Seal for the lid of a motor's terminal box, to IP55. The box rim is 115 x 112 mm with 5 mm corners and a 4 mm wall. In each corner a post fills 9.5 mm in from both outer sides, with a 5 mm radius on its inner corner.

Two M4 screws hold the lid, at (-53, 51.5) and (53, -51.5) from the centre. At those two corners the lid has stops covering 6 mm in from both sides. They meet the posts and leave a 1.3 mm gap everywhere else. Inside the opening runs a lip of the lid, 0.4 mm clear of the wall.

With only two screws the clamping force is small. Electricians open the box now and then, so the seal should stay with the lid. 30,000 a year.

Two screws can't squeeze solid rubber evenly round a 115 mm rim, so this is soft closed-cell EPDM sponge. At 2 mm thick, pressed to the 1.3 mm gap, it is squeezed 35%: enough to follow a cast rim without being crushed flat.

Its outline is the rim itself, 4 mm wide along the walls and covering the posts at the corners without screws. At the two screw corners it is notched 6.6 mm, which clears the stops by 0.6 mm. A web of 2.9 mm is left on the inner side. The seal therefore passes inside the screws, and water that creeps down a screw hole stays outside the box.

It is cut on a steel-rule die from self-adhesive sheet and stuck to the lid round its lip.

CAD program (OpenSCAD, mm):

```openscad
// Gasket.

$fn = 96;

WALL = 4;
BOX_L = 115;
BOX_W = 112;
BOX_R = 5;
POST = 9.5;
POST_R = 5;
LID_CORNERS = [[-BOX_L / 2, BOX_W / 2], [BOX_L / 2, -BOX_W / 2]];
GASKET_T = 2;
NOTCH = 6.6;
NOTCH_R = 2.1;

module pad(w, h, r) {
    offset(r = r)
        square([w - 2 * r, h - 2 * r], center = true);
}

// The terminal box's mouth, with a screw post in each corner.
module box_opening() {
    difference() {
        square([BOX_L - 2 * WALL, BOX_W - 2 * WALL], center = true);
        for (i = [-1, 1], j = [-1, 1])
            translate([i * BOX_L / 2, j * BOX_W / 2])
                pad(2 * POST, 2 * POST, POST_R);
    }
}

linear_extrude(height = GASKET_T)
    difference() {
        pad(BOX_L, BOX_W, BOX_R);
        box_opening();
        for (c = LID_CORNERS)
            translate(c)
                pad(2 * NOTCH, 2 * NOTCH, NOTCH_R);
    }
```
